Needed: the axle that joins a robot's drive wheel to its last gear, 600,000 a year. Zero is the inboard face of the wheel bearing, and distances run outboard.

- Wheel hub: -13 to 0, plastic, bore 5.42 mm at its middle. Its end bears on the bearing's inner ring.
- Ball bearing 6 x 13 x 5: 0 to 5. The inner ring is 8.2 mm across at its face.
- Steel gear: 12.4 to 20.8, bore 5.97 mm.
- Plain bush: 21.2 to 25.2, bore 4.03 mm. The housing is closed at 26.2.

The axle goes in from outboard, before gear and bush, and the hub is pushed on last. It passes 0.8 N m from gear to wheel at a stall, and may carry the robot's whole 53 N at -2. Damp floors are normal.

The order of fitting sets the steps. From the wheel's end the axle is 5.5 mm thick for 12 mm, so it passes the bearing freely, then 6 mm in the bearing. An 8 mm collar, 1.5 mm wide, stops on the inner ring without reaching the outer one, and the hub clamps the ring from the other side. Beyond it the shaft is 6 mm again for the gear, and ends in a 4 mm journal that lets the gear pass.

Torque is carried by knurls under hub and gear, so no key or flat is needed. The weakest torque section is the 5.5 mm end: 16 x 800 / (π x 5.5³) = 24 MPa, which is mild for steel.

These steps suit cold heading in C10C: both ends are extruded and the collar is upset, with no chips, at 600,000 a year. A 5 µm zinc coat guards against damp. The tip ends at 25.4, short of the closed housing.

The part in CadQuery (millimetres):

```python
"""Axle. z = 0 is its wheel end, 12 mm inboard of the bearing's inboard face; z runs outboard."""

import cadquery as cq

AXLE_D = 6
AXLE_END = 5.5


def turned(*points):
    """Revolves an (r, z) outline about z."""
    return cq.Workplane("XZ").polyline(points).close().revolve(360, (0, 0), (0, 1))


def axle_profile():
    """Drawn plain at the wheel and under the gear, where knurls are rolled on after heading; the collar bears on the bearing."""
    end, r = AXLE_END / 2, AXLE_D / 2
    return [(0, 0), (end - 0.5, 0), (end, 0.5), (end, 12), (r, 12), (r, 17), (4, 17), (4, 18.5), (r, 18.5), (r, 32.3), (2, 32.8), (2, 37), (1.6, 37.4), (0, 37.4)]


axle = turned(*axle_profile())

result = axle
```
